A robot finger is bent by a flat link that pushes on this pin, set across the finger's first bone. The bone is 7.3 mm wide, with a central slot of 1.7 mm and 2.01 mm holes through both cheeks; the link in the slot is 1.5 mm thick and turns on the pin in a 2.03 mm eye, with up to 290 N. On one side of the bone, 5.3 mm from its middle plane, a return spring of 0.36 mm wire hooks onto the same pin, pulls with up to 2.5 N and mustn't slip off. There is room up to 8 mm from the middle plane on that side, but only to 3.7 mm on the other. The pin mustn't turn or wander in the bone. We make 480 a year.

The link rubs on this pin under load, so it is turned from stainless steel 420, hardened and ground. In double shear it sees 290/(2 × 3.14) = 46 MPa.

The shank is 10.6 mm long. Its plain end finishes flush with the bone at 3.65 mm, inside the 3.7 mm allowed, and the other end stands out by 3.3 mm for the spring's hook. A head 3.2 mm in diameter and 0.7 mm high keeps the hook on, and ends 7.65 mm from the middle plane.

Only the first 5.8 mm under the head is ground to 2.02 mm. Of this land, 2.5 mm sits in the near cheek with 0.01 mm of interference, helped by retaining compound. The rest is 2.00 mm, so it slides through the link and the far cheek during assembly. A slim taper at the end leads it in.

The part in build123d (millimetres):

```python
"""Crank pin."""

from build123d import *

PIN = 2
PRESS = -0.01
SLIP = 0.01
PIN_HEAD_D, PIN_HEAD_H, PIN_HEAD_BEVEL, LAND_D, PIN_RAMP, PIN_LEAD_IN = 3.2, 0.7, 0.3, PIN + SLIP - PRESS, 0.2, (0.15, 0.4)
CRANK_PIN = (10.6, 5.8)


def outline(plane, corners):
    """A face through corners (u, v) or (u, v, corner radius)."""
    with BuildSketch(plane) as sketch:
        Polygon(*[c[:2] for c in corners], align=None)
        for u, v, radius in (c for c in corners if len(c) > 2 and c[2]):
            fillet(sketch.vertices().sort_by_distance((u, v))[0], radius)
    return sketch.sketch


def turned(section):
    """A round piece from its half section (radius, z)."""
    with BuildPart() as part:
        revolve(outline(Plane.XZ, section), Axis.Z)
    return part.part


def pivot_pin(length, land):
    """It slides through the joint, and only the land under its head, z = 0, is pressed into the first cheek, with retaining compound.
    The land is ground within 0.002 and the reamer cuts up to 0.004 over, which leaves 0.004 to 0.012 of interference."""
    r = PIN / 2
    return turned([(0, -length), (r - PIN_LEAD_IN[0], -length), (r, PIN_LEAD_IN[1] - length), (r, -land - PIN_RAMP), (LAND_D / 2, -land), (LAND_D / 2, 0),
                   (PIN_HEAD_D / 2, 0), (PIN_HEAD_D / 2, PIN_HEAD_H - PIN_HEAD_BEVEL), (PIN_HEAD_D / 2 - PIN_HEAD_BEVEL, PIN_HEAD_H), (0, PIN_HEAD_H)])


result = pivot_pin(*CRANK_PIN)
```
